This is the standing part of a hand-raised bench lift. Datum: centre of the footprint, underside; x along the length, z up.

- A swinging fork, 60.4 mm across its outer faces, turns on a 3 mm axle, 73.1 mm long, at x = 35, z = 22. The axle must stay put, yet come out for repair from the rear.
- In each long side a slider runs at z = 22 from x = −34.6 to 0.65: a 5.9 mm sleeve at 33.2 to 34.8 mm from the mid-plane, then a 7.5 mm countersunk head ending at 36.2 mm. The screws are fitted and driven from outside, then held captive.
- The head's rim is stopped at x = 4.4, with up to 34 N.
- An upper tray, 86 × 75 mm in plan, lands at z = 29.4 with 50 N. It is open below and 15 mm deep inside, and at full height it stands 35.7 mm further along +x.
- Bench plate: six M3 holes on a 65 mm circle.
- Later servo: two ear holes 10 mm apart, with an opening in front.
- It must resist tipping. Footprint 100 × 85 mm at most. Indoors, one a year.

An open tray of 86 × 75 × 29.4 mm gives the upper tray a rim to land on all round, except at the notch. It is printed in PLA, floor down, and filled to 60% for weight. That alone does not stop tipping: at full height the upper tray overhangs the base by 35.7 mm, and the whole lift weighs about 115 g, so less than 1.13 N × 43 / 35.7 = 1.4 N on the overhanging end tips it. The base must be screwed to the bench plate through the six 4 mm holes in its floor, before the fork goes in, as it covers three of them.

Each long wall is 4 mm thick and holds a track. A 1 mm inner lip guides the sleeve, a channel 10 mm high takes the head, and a 1 mm outer lip below keeps the head in. An 8 mm gap at the inner end lets the head enter, and a ramp leads it back behind the lip. The upper inner lip prints on supports, so the opening has 0.2 mm extra for filing.

Bosses 3 mm thick leave the fork 0.3 mm at each side and slope below to print cleanly. The 3.2 mm axle bore ends blind, 1.6 mm short of the front face. A 7 mm well at the rear takes hot glue and pliers.

A drilled block and a 23.5 mm notch await the servo. The block has its two ear holes one above the other, at z = 9 and 19, so that a standard-size servo lies along x. Holes side by side would stand it on end: from the floor, its 55 mm of length would reach z = 59, and the shut upper tray leaves room only up to z = 44.4. Lying on the floor, its 20 mm of height end at z = 24, and its length fits between the heads of the floor screws at x = ±32.5, which leave 59 mm. Its case must stay within 20 mm of the mid-plane, clear of the links' screws. It reaches about 27 mm behind the ear's seat and 10 mm in front, so the block's front face is at y = −8.5 and the case ends 18.5 mm from the mid-plane on both sides. The block is 7.5 mm wide, to clear the end of the case, and holds the servo by one ear only. The ear's screws are driven through the notch, with the lift raised. The notch leaves 2.6 mm of wall behind the front stop, which is the weak spot.

CAD program (FreeCAD, mm):

```python
"""Base."""

import math

import FreeCAD as App
import Part
from FreeCAD import Vector

LENGTH = 86
DEPTH = 75
WALL = 4
CORNER_R = 4
BASE_H = 29.4
FLOOR = 4
BED_CHAMFER = 0.4
LEAD_IN = 0.3
BOLT_CIRCLE = 65
BOLT_COUNT = 6  # in the floor
FLOOR_HOLE_D = 4
TRACK_DROP = 7.4  # from the rim to the track's middle and the fixed pivot: the rims meet before the links do
TRACK_FROM = -38.5
TRACK_TO = 4.4
CHANNEL_H = 10
LIP_T = 1
OPENING = 6
ENTRY_W = 8
RAMP_T = 0.5  # depth of the lead-in behind the outer lips, where they end at the entry gap
RAMP_L = 1.5
OVERRUN = 0.7  # of the channel at its outer end, so that the head is free when the lift is shut
SUPPORT_ROOM = 0.2  # more opening at the inner lip that is printed on supports and filed flat
NOTCH_FROM = 7
NOTCH_W = 23.5
NOTCH_SILL = 6
BLOCK_W = 7.5  # clears the end of the servo's case
BLOCK_T = 6.5
BLOCK_H = 20  # as high as the servo, which lies along x on the floor
BLOCK_FRONT = -8.5  # seat of the ear; keeps the servo's case clear of the links' screws
EAR_X = 24.75  # half the distance between the holes of a servo's two ears
EAR_PITCH = 10  # the hole spacing in the ear of a standard-size hobby servo
EAR_HOLE_D = 3
PILOT_D = 1.6
PILOT_DEPTH = 6
RIM_PITCH = 26.5
PIVOT_X = 35
SIDE_GAP = 3.3  # from the wall to the outer link: room for a nut and its screw's tip
RUNNING_GAP = 0.3
AXLE_SEAT_D = 3.2  # push fit in the printed walls
BLIND_SKIN = 1.6  # left in the front wall at the axle's end
BOSS_W = 6
BOSS_LEAD_IN = 0.8  # guides the fork down between the bosses
WELL_D = 7  # round the axle's rear end, for a dab of hot glue and for pliers
WELL_DEPTH = 2.5
INSIDE_X = LENGTH / 2 - WALL
INSIDE_Y = DEPTH / 2 - WALL
BOSS_T = SIDE_GAP - RUNNING_GAP
TRACK_L = TRACK_TO - TRACK_FROM
ENTRY_X = TRACK_TO - ENTRY_W / 2


def prism(points, direction):
    """A closed polygon, extruded."""
    return Part.Face(Part.makePolygon(points + points[:1])).extrude(direction)


def both_sides(shapes):
    """The shapes of the rear wall and their mirror images at the front wall."""
    return shapes + [s.mirror(Vector(0, 0, 0), Vector(0, 1, 0)) for s in shapes]


def tray(height, floor, hole_d, rim_lip):
    """An open box with a slider track in each long wall and the seats of a fixed axle.

    rim_lip: whether the track has an outer lip on the side of the rim too.
    """
    track_z = height - TRACK_DROP
    box = Part.makeBox(LENGTH, DEPTH, height, Vector(-LENGTH / 2, -DEPTH / 2, 0))
    box = box.makeFillet(CORNER_R, [e for e in box.Edges if abs(e.CenterOfMass.z - height / 2) < 0.01])
    box = box.makeChamfer(BED_CHAMFER, [e for e in box.Edges if abs(e.CenterOfMass.z) < 0.01])

    holes = []
    for i in range(BOLT_COUNT):
        a = 2 * math.pi * i / BOLT_COUNT
        centre = Vector(BOLT_CIRCLE / 2 * math.cos(a), BOLT_CIRCLE / 2 * math.sin(a), -1)
        holes.append(Part.makeCylinder(hole_d / 2, floor + 2, centre))
    box = box.cut(holes)
    box = box.cut(Part.makeBox(2 * INSIDE_X, 2 * INSIDE_Y, height, Vector(-INSIDE_X, -INSIDE_Y, floor)))

    # Opening between the inner lips, which guide the sleeve
    inner = Part.makeBox(TRACK_L, LIP_T, OPENING + SUPPORT_ROOM,
                         Vector(TRACK_FROM, INSIDE_Y, track_z - OPENING / 2))
    # Channel for the screw's head; its inner end is the stop at full height
    channel = Part.makeBox(TRACK_L + OVERRUN, WALL - 2 * LIP_T, CHANNEL_H,
                           Vector(TRACK_FROM - OVERRUN, INSIDE_Y + LIP_T, track_z - CHANNEL_H / 2))
    # Opening between the outer lips, with the gap that lets the head in
    opening = OPENING if rim_lip else (OPENING + CHANNEL_H) / 2
    lip_end, lip_y = ENTRY_X - ENTRY_W / 2, DEPTH / 2 - LIP_T
    outer = Part.makeBox(TRACK_L, LIP_T, opening, Vector(TRACK_FROM, lip_y, track_z - OPENING / 2))
    entry = Part.makeBox(ENTRY_W, LIP_T, CHANNEL_H, Vector(lip_end, lip_y, track_z - CHANNEL_H / 2))
    # At full height the head stands in that gap; a ramp leads it back behind the outer lips
    ramp_z = track_z - CHANNEL_H / 2
    ramp = prism([Vector(lip_end, lip_y, ramp_z), Vector(lip_end, lip_y + RAMP_T, ramp_z),
                  Vector(lip_end - RAMP_L, lip_y, ramp_z)], Vector(0, 0, CHANNEL_H))
    for cutter in both_sides([inner, channel, outer, entry, ramp]):
        box = box.cut(cutter)

    # Boss in the corner that spaces the outer link from the wall, sloped below to print
    face_y = INSIDE_Y - BOSS_T
    top, foot = track_z + BOSS_W / 2, track_z - BOSS_W / 2
    boss = prism([Vector(INSIDE_X, INSIDE_Y, top + BOSS_LEAD_IN),
                  Vector(INSIDE_X, face_y + BOSS_LEAD_IN, top + BOSS_LEAD_IN),
                  Vector(INSIDE_X, face_y, top),
                  Vector(INSIDE_X, face_y, foot),
                  Vector(INSIDE_X, INSIDE_Y, foot - BOSS_T)],
                 Vector(-(INSIDE_X - PIVOT_X + BOSS_W / 2), 0, 0))
    box = box.multiFuse(both_sides([boss])).removeSplitter()

    # Axle bore, from a well in the rear wall to a blind end in the front one, with lead-ins
    to_front = Vector(0, -1, 0)
    rear_end = Vector(PIVOT_X, DEPTH / 2, track_z)
    box = box.cut(Part.makeCylinder(AXLE_SEAT_D / 2, DEPTH - BLIND_SKIN, rear_end, to_front))
    box = box.cut(Part.makeCylinder(WELL_D / 2, WELL_DEPTH, rear_end, to_front))
    for mouth_y in (DEPTH / 2 - WELL_DEPTH, BOSS_T - INSIDE_Y):
        box = box.cut(Part.makeCone(AXLE_SEAT_D / 2 + LEAD_IN, AXLE_SEAT_D / 2, LEAD_IN,
                                    Vector(PIVOT_X, mouth_y, track_z), to_front))
    return box.removeSplitter()


base = tray(BASE_H, FLOOR, FLOOR_HOLE_D, rim_lip=False)

# Notch in the front wall
base = base.cut(Part.makeBox(NOTCH_W, WALL, BASE_H, Vector(NOTCH_FROM, -DEPTH / 2, NOTCH_SILL)))

# Block behind the notch, with two lying holes, one above the other, for one ear of the servo
block = Part.makeBox(BLOCK_W, BLOCK_T, BLOCK_H, Vector(EAR_X - BLOCK_W / 2, BLOCK_FRONT, FLOOR))
for dz in (-EAR_PITCH / 2, EAR_PITCH / 2):
    block = block.cut(Part.makeCylinder(EAR_HOLE_D / 2, BLOCK_T,
                                        Vector(EAR_X, BLOCK_FRONT, FLOOR + BLOCK_H / 2 + dz), Vector(0, 1, 0)))
base = base.fuse(block)

# Three pilot holes in each short rim
pilots = [Part.makeCylinder(PILOT_D / 2, PILOT_DEPTH, Vector(x, y, BASE_H - PILOT_DEPTH))
          for x in (-(LENGTH - WALL) / 2, (LENGTH - WALL) / 2)
          for y in (-RIM_PITCH, 0, RIM_PITCH)]
base = base.cut(pilots)

result = base.removeSplitter()
Part.show(result)
```
